A compression spring, 15.4 mm outside, pushes this part up an aluminium bore of 18.5 mm to help a prosthetic knee straighten. Take the axis of its cross pin as datum, on the bore's centre line. The pin is 3 mm thick and 12 long and must stay fixed in this part; a push rod 3 mm thick, with an eye of 2.6 mm radius, turns on it and leaves upward. The spring's upper end belongs 4.5 mm below the pin. From the straight position the pin travels 8 mm down, and 0.75 mm up when the knee lands hard. A link's round end, 8.5 mm in radius, turns about an axis 10 mm behind and 11.5 mm above the pin's straight position and mustn't be touched. The spring gives 58 to 100 N, without lubrication, in damp. Yearly need: 2,000.

Acetal slides on anodised aluminium without oil and takes up little water, so it suits a damp, dry-running guide. The part is round apart from one slot and one hole, so it is turned from rod, then milled and drilled.

At 18.3 mm diameter it has 0.2 mm of play in the bore. Its 15.6 mm length keeps it from tipping; the rod leans so little that the side force is only a few newtons. A cup from below, 15.7 mm wide and 8.5 deep, centres the spring. Above it, a slot 3.5 mm wide takes the rod and leaves 0.6 mm under its eye.

The pin hole is reamed to 2.95 mm, so the 3 mm pin grips. The top edge has a large chamfer of 2.6 mm: with a square edge, the piston would strike the link's round end when it rises the extra 0.75 mm. A 2 mm hole through the middle lets air and water pass.

The part in build123d (millimetres):

```python
"""Piston. It stands on z = 0; the cross pin's axis, the brief's datum, runs along x at z = 13."""

from build123d import *

ROD_SLOT_W = 3.5
PISTON_PIN_BORE = 2.95
PISTON_D, PISTON_L, PISTON_CUP_D, PISTON_CUP_L, PISTON_PIN_Z, PISTON_SLOT_DEPTH, VENT_D = 18.3, 15.6, 15.7, 8.5, 13, 5.8, 2
PISTON_CROWN = 2.6  # chamfer that clears the link's round end when the piston rises the extra 0.75
UP = (Align.CENTER, Align.CENTER, Align.MIN)
DOWN = (Align.CENTER, Align.CENTER, Align.MAX)
FAR = 60  # length of cuts that run right out of a piece


def on_axis(pivot, x=0.0, way=1):
    """A plane on a pivot's axis, facing along it."""
    return Plane((x, *pivot), x_dir=(0, 1, 0), z_dir=(way, 0, 0))


with BuildPart() as piston:
    Cylinder(PISTON_D / 2, PISTON_L, align=UP)
    chamfer(piston.edges().sort_by(Axis.Z)[0], 0.5)
    chamfer(piston.edges().sort_by(Axis.Z)[-1], PISTON_CROWN)
    Cylinder(PISTON_CUP_D / 2, PISTON_CUP_L, align=UP, mode=Mode.SUBTRACT)
    Cylinder(VENT_D / 2, PISTON_L, align=UP, mode=Mode.SUBTRACT)
    with Locations((0, 0, PISTON_L)):
        Box(ROD_SLOT_W, FAR, PISTON_SLOT_DEPTH, align=DOWN, mode=Mode.SUBTRACT)
    with Locations(on_axis((0, PISTON_PIN_Z))):
        Cylinder(PISTON_PIN_BORE / 2, FAR, mode=Mode.SUBTRACT)

result = piston.part
```
